- One corner upright of a hoist's welded steel cage, 20 a year.
- Heights count from the cage's underside. The roof plate's underside is at 1,442 mm.
- Cage outline: 560 x 420 mm. Rails meet the post from the right, centred 25 and 1,417 mm up, and from behind at 20, 389, 1,079 and 1,422 mm.
- A lug on the rear face, between 972 and 1,032 mm up, hangs the winch: 5 kN down, 34 mm behind that face.
- Side panels of thin sheet have 4.5 mm holes at 81, 328, 450, 734, 1,018, 1,140 and 1,361 mm, on a line 27 mm behind the cage's front. They come off for service, and nothing can be held behind them.
- Indoors; coated after welding.

Seven panel screws settle the wall. With no access behind, they need threads in the post itself, and a 4 mm wall gives M4 one diameter of thread.

A 60 x 40 x 4 mm hollow section in S235 is sawn to 1,442 mm, so the roof plate lands on its end. It welds readily and needs no other shaping. The 40 mm side lies along the cage's depth.

The lug's load acts 34 + 20 = 54 mm from the post's middle: 5,000 x 54 = 270 N m, which over 8,100 mm³ is 33 MPa. The direct pull adds about 7 MPa, so strength is no limit.

The seven threads are drilled in the outer side face only. The lower end stays open, and its edges are broken by 0.3 mm inside and out.

CAD program (CadQuery, mm):

```python
"""Front left post."""

import cadquery as cq

EDGE_BREAK = 0.3  # on the cut edges that a hand meets
CAGE_W, CAGE_D, CAGE_H, ROOF_T = 560, 420, 1450, 8
ROOF_H = CAGE_H - ROOF_T
POST_W = 60
POST_D = 40
POST_T = 4
SIDE_TALL = 40
OPEN_X, OPEN_Y = CAGE_W / 2 - POST_W, CAGE_D / 2 - POST_D
POST = (OPEN_X + POST_W / 2, OPEN_Y + POST_D / 2)
SIDE_HS = (SIDE_TALL / 2, 389, 1079, ROOF_H - SIDE_TALL / 2)
PANEL_GAP = 1
PANEL_SCREW_Y = 183
PANEL_SCREW_IN = 40
BAYS = [(low + SIDE_TALL / 2 + PANEL_GAP, high - SIDE_TALL / 2 - PANEL_GAP) for low, high in zip(SIDE_HS, SIDE_HS[1:])]


def box_tube(w, d, t, z0, z1):
    """Cold-formed hollow section along z."""
    plane = cq.Workplane("XY", origin=(0, 0, z0))
    outside = plane.rect(w, d).extrude(z1 - z0).edges("|Z").fillet(2 * t)
    inside = plane.rect(w - 2 * t, d - 2 * t).extrude(z1 - z0).edges("|Z").fillet(t)
    return outside.cut(inside)


def panel_screw_heights(bay):
    low, high = bay[0] + PANEL_SCREW_IN, bay[1] - PANEL_SCREW_IN
    return [low, (low + high) / 2, high] if bay == BAYS[1] else [low, high]


sx = -1
sy = -1

upright = box_tube(POST_W, POST_D, POST_T, 0, ROOF_H)
upright = upright.faces("<Z").edges().chamfer(EDGE_BREAK)

screws = (
    cq.Workplane("YZ", origin=(sx * POST_W / 2, 0, 0))
    .pushPoints([(sy * (PANEL_SCREW_Y - POST[1]), h) for bay in BAYS for h in panel_screw_heights(bay)])
    .circle(4 / 2)
    .extrude(-sx * POST_T)
)

result = upright.cut(screws)
```
